- Rolling surface of a robot's drive wheel; it must never go flat.
- Outside diameter 206 mm, for floors, lift sills and wet paving.
- Load 750 N. Driving torque 18 N m, both ways.
- It sits on a metal hub, about 128 mm across and 49 mm wide, with eight ribs along it: radius 4 mm, centred 62.5 mm from the axis.
- A flat cover flange closes each side of the hub, 24.5 mm from the middle, out to radius 70.3.
- No more weight than needed, since the whole wheel is limited to 4.3 kg.
- Volume: 20,000 a year.

Without air, the rubber itself must give. Two rows of 40 holes run through it: 9 mm at radius 89 and, half a pitch on, 8 mm at radius 78. The walls between them are 4.2 to 5 mm thick. The holes also save about 0.25 kg.

The tyre is moulded in natural rubber. All holes are straight, so core pins from the two side plates can form them.

The bore follows the hub and its ribs, but is 1.5 % smaller, so the tyre grips by stretch while the ribs take the torque. The flanges hold its sides.

The crown has a radius of 30 mm, so the wheel can turn on the spot on a narrow contact. There is 9.5 mm of rubber over the holes at the middle, but only 1.4 mm at the shoulders, which stay off a flat floor. Curved grooves run out at both shoulders to let water away.

The part in build123d (millimetres):

```python
"""Tyre."""

from math import cos, hypot, radians, sin, sqrt
from build123d import *

TYRE_R, CROWN_R = 103, 30
SHOULDER_Z = 20.5  # where the crown meets the sidewall
SEAM_R = 0.2  # the mould's seam stands as a fine bead along each shoulder
BULGE_R, BULGE_Z = 82, 26.7  # the sidewall's widest line
BEAD_R, BEAD_Z = 71, 23.7  # where it tucks under the cover
TYRE_STRETCH = 0.015  # its bore is moulded this much smaller than the hub
CELLS = 40  # a row; they run right through
OUTER_CELL_D, OUTER_CELL_R = 9, 89
INNER_CELL_D, INNER_CELL_R = 8, 78
CELL_PHASE = 6  # from a cover screw to the next outer cell
TREAD_PITCHES, GROOVE_R = 20, 1.1
LONG_GROOVE = [(8.2, 20, 1.3), (7.3, 17, 0.3), (5.5, 13.2, -0.1), (1, 8.5, -0.3), (-5, 5.6, -0.3), (-11.3, 4.2, -0.3)]
SHORT_GROOVE = [(-0.8, 20, 1.3), (-1.4, 17.2, 0.3), (-2.6, 14.3, -0.1), (-5.5, 11.6, -0.3), (-8.6, 11, -0.3)]
HUB_Z = 24.5  # its two faces
HUB_R, HUB_BORE_R, HUB_RIB_R, HUB_FILLET = 64, 59.5, 4, 2
SCREWS, SCREW_R = 8, 62.5


def polar(r, angle, z=0):
    return Vector(r * cos(radians(angle)), r * sin(radians(angle)), z)


def crown(z, height=0):
    """Radius and z of the point that stands height over the crown at z."""
    grow = 1 + height / CROWN_R
    return TYRE_R - CROWN_R + grow * sqrt(CROWN_R**2 - z**2), grow * z


def tread_groove(rows):
    """A round-bottomed groove that runs out at the shoulder."""
    points = [polar(crown(z, height)[0], angle + CELL_PHASE, crown(z, height)[1]) for angle, z, height in rows]
    with BuildPart() as groove:
        with BuildLine():
            path = Spline(*points)
        outward = polar(1, rows[0][0] + CELL_PHASE, 1)
        with BuildSketch(Plane(path @ 0, (path % 0).cross(outward).cross(path % 0), path % 0)):
            Circle(GROOVE_R)
        sweep()
        fillet(groove.faces().sort_by_distance(points[-1])[0].edges(), GROOVE_R - 0.3)
    return groove.part


def hub_face(swell=0):
    """The hub's outline: a barrel with a rib behind each screw, which keys the tyre."""
    with BuildSketch() as sketch:
        Circle(HUB_R + swell)
        with PolarLocations(SCREW_R, SCREWS):
            Circle(HUB_RIB_R + swell)
        fillet(sketch.vertices().filter_by(lambda v: abs(hypot(v.X, v.Y) - HUB_R - swell) < 0.01), HUB_FILLET - swell)
    return sketch.sketch


tread, wall = crown(SHOULDER_Z - SEAM_R), (crown(SHOULDER_Z)[0] - SEAM_R, SHOULDER_Z + SEAM_R)  # the seam's two sides
seat = scale(hub_face(), 1 - TYRE_STRETCH, about=(0, 0, 0))
grooves = [tread_groove(LONG_GROOVE), tread_groove(SHORT_GROOVE)]
grooves += [groove.rotate(Axis((0, 0, 0), polar(1, CELL_PHASE)), 180) for groove in grooves]
with BuildPart() as tyre:
    with BuildSketch(Plane.XZ):
        with BuildLine():
            ThreePointArc(tread, crown(SHOULDER_Z, SEAM_R), wall)
            ThreePointArc(wall, (BULGE_R, BULGE_Z), (BEAD_R, BEAD_Z))
            Polyline((BEAD_R, BEAD_Z), (BEAD_R - 2, HUB_Z), (HUB_BORE_R, HUB_Z))
            mirror(about=Plane.XZ)
            ThreePointArc((tread[0], -tread[1]), (TYRE_R, 0), tread)
            Line((HUB_BORE_R, HUB_Z), (HUB_BORE_R, -HUB_Z))
        make_face()
    revolve(axis=Axis.Z)
    with BuildSketch(Plane.XY.offset(-BULGE_Z - 1)):
        with PolarLocations(OUTER_CELL_R, CELLS, CELL_PHASE):
            Circle(OUTER_CELL_D / 2)
        with PolarLocations(INNER_CELL_R, CELLS, CELL_PHASE + 180 / CELLS):
            Circle(INNER_CELL_D / 2)
        add(seat)
    extrude(amount=2 * BULGE_Z + 2, mode=Mode.SUBTRACT)
    with PolarLocations(0, TREAD_PITCHES):
        add(grooves, mode=Mode.SUBTRACT)

result = tyre.part
```
